Hot air for a plastic weld comes down beside the extruder and has to turn forward to the nozzle. This part is the last turn. 2,000 a year.

Origin: centre of its outlet; x forward, z up, mm.
- The outlet blows along x into a nozzle made for a 16 mm pipe.
- The inlet's centre is at x -16.5, z 21, in the same upright plane. It joins a 16 x 1.5 pipe that comes down and 9.5° backward. That pipe has a bend of its own close above, and the maker's bender cannot clamp the short straight between two bends.
- The welding shoe turns about an axis 34.75 to the side and sweeps a radius of 25.
- A stay holds the part on the shoe's side, 15 to 21 above the outlet.
- Air: 250 l/min at 300 °C.
- Sideways knock at the nozzle's mouth, 11 ahead of the outlet: 250 N.

Since the bender cannot clamp between the two turns, this one is a piece of its own, butt-welded to the pipe above. It is the same 16 x 1.5 mm tube in stainless 304, which stands the heat and welds to its neighbours.

The turn is 99.5°. On a centreline radius of 16 mm it uses nearly the whole length, and only 2.4 and 1.1 mm stay straight at the ends. A radius equal to the tube's diameter is tight, so it is bent over a mandrel. No clamp can grip ends this short: the tube is bent with longer ones, which are sawn off afterwards.

The tube's side lies 26.75 mm from the shoe's axis, 1.75 mm clear of the sweep. Its 13 mm bore passes the hot air, which has swelled to about 490 l/min, at 61 m/s.

From the stay to the nozzle's mouth is about 32 mm. A knock of 250 N gives 8 N m on a section modulus of 227 mm³, or 35 MPa.

CAD program (CadQuery, mm):

```python
"""Air elbow, drawn in the blower's frame: the outlet's centre lies at (240.4, 34.75, -37.6), and the air leaves toward +x, 15 degrees upward."""

import math

import cadquery as cq

BLOWER_TILT = 15
BLOWER_AT = cq.Location((75.5, 0, 98.5), (0, 1, 0), BLOWER_TILT)  # the blower's frame in the tool's, whose x axis is the shoe's axis
FRONT_COLLAR_D = 43
PIPE_D, PIPE_WALL, PIPE_BEND_R = 16, 1.5, 16
STAY_T = 5
STAY_PLAY = 0.25
STAY_Y = FRONT_COLLAR_D / 2 + STAY_PLAY
PIPE_Y = STAY_Y + STAY_T + PIPE_D / 2
PIPE_CORNERS = ((285, PIPE_Y, 42), (278, PIPE_Y, 0), (298, PIPE_Y, 0))  # in the tool's frame; it ends on the shoe's line of travel, clear of its corners


def pipe_corners():
    """The air pipe's centre line in the blower's frame, from its upper corner to the outlet."""
    return [cq.Vector(*(BLOWER_AT.inverse * cq.Location(corner)).toTuple()[0]) for corner in PIPE_CORNERS]


def elbow_run():
    """Start, corner and end of the air pipe's elbow. The bends lie too close for the bender's clamp, so a butt weld joins them."""
    upper, lower, end = pipe_corners()
    seam = (upper + lower) * 0.5
    return seam, lower, end


def bent_pipe(start, corner, end):
    to_start = (start - corner).normalized()
    to_end = (end - corner).normalized()
    setback = PIPE_BEND_R / math.tan(to_start.getAngle(to_end) / 2)
    bend_start = corner + to_start * setback
    bend_end = corner + to_end * setback
    path = cq.Wire.assembleEdges([
        cq.Edge.makeLine(start, bend_start),
        cq.Edge.makeTangentArc(bend_start, corner - start, bend_end),
        cq.Edge.makeLine(bend_end, end),
    ])
    return (
        cq.Workplane(cq.Plane(origin=start, normal=corner - start))
        .circle(PIPE_D / 2)
        .circle(PIPE_D / 2 - PIPE_WALL)
        .sweep(path)
    )


result = bent_pipe(*elbow_run())
```
